A green lamp shows that a mains appliance is ready. The lamp's leads are at mains potential, so this part must bring its light out and keep the user away from it.

Datum: the cover's outer face; plus is inward.
- Cover: ABS, 2.2 mm thick, with a 3.6 mm hole.
- Lamp: a 3 mm LED, 5.2 mm long, with a flange 3.8 mm across and 1 mm thick at its base, where the leads start. This part has to hold it.
- A finger outside must stay at least 8 mm from the leads, with no open path to them.
- The part may stand out by up to 1 mm, and must not come out when pushed or pulled.
- At least 15 mm is free behind the cover.
- 100,000 a year.

Distance and solid plastic do the insulating, so the part is a short light guide with a blind socket. It is moulded in clear polycarbonate, which is tough and passes the light.

A 3.5 mm pin fills the cover's hole and stands out by 0.5 mm. Behind the cover the body widens to 5.8 mm. That shoulder can't be pulled out through the hole, and it gives a ring 1.1 mm wide for glue, which also closes the path round the pin.

The socket is 3.05 mm across and 4.5 mm deep, open only at the back. The LED goes in until its flange rests on the end, and is glued. About 4.5 mm of solid plastic lies between the socket's floor and the outside. The leads start 10 mm behind the lens's tip, against the 8 mm asked.

The body and socket have 0.6 degrees of draft, so the part leaves a simple two-part mould.

CAD program (CadQuery, mm):

```python
"""Lens. Its axis is z; the cover's outer face lies at z = 5 (PANEL_H), and +z is inward."""

import math
import cadquery as cq

WALL = 2.2
FINE_DRAFT = 0.6
PANEL_H = 5
END_FLOOR = PANEL_H + WALL
LENS_PIN, LENS_D, LENS_Z = 3.5, 5.8, 13.5  # the lamp is at mains potential: its lens keeps a finger 10 from the leads


def tan(angle):
    return math.tan(math.radians(angle))


lens = (
    cq.Workplane("XZ")
    .polyline([
        (0, PANEL_H - 0.5),
        (LENS_PIN / 2, PANEL_H - 0.5),
        (LENS_PIN / 2, END_FLOOR),
        (LENS_D / 2, END_FLOOR),
        (LENS_D / 2 - (LENS_Z - END_FLOOR) * tan(FINE_DRAFT), LENS_Z),
        (3.05 / 2 + 4.5 * tan(FINE_DRAFT), LENS_Z),
        (3.05 / 2, LENS_Z - 4.5),
        (0, LENS_Z - 4.5),
    ])
    .close()
    .revolve(360, (0, 0, 0), (0, 1, 0))
)

result = lens
```
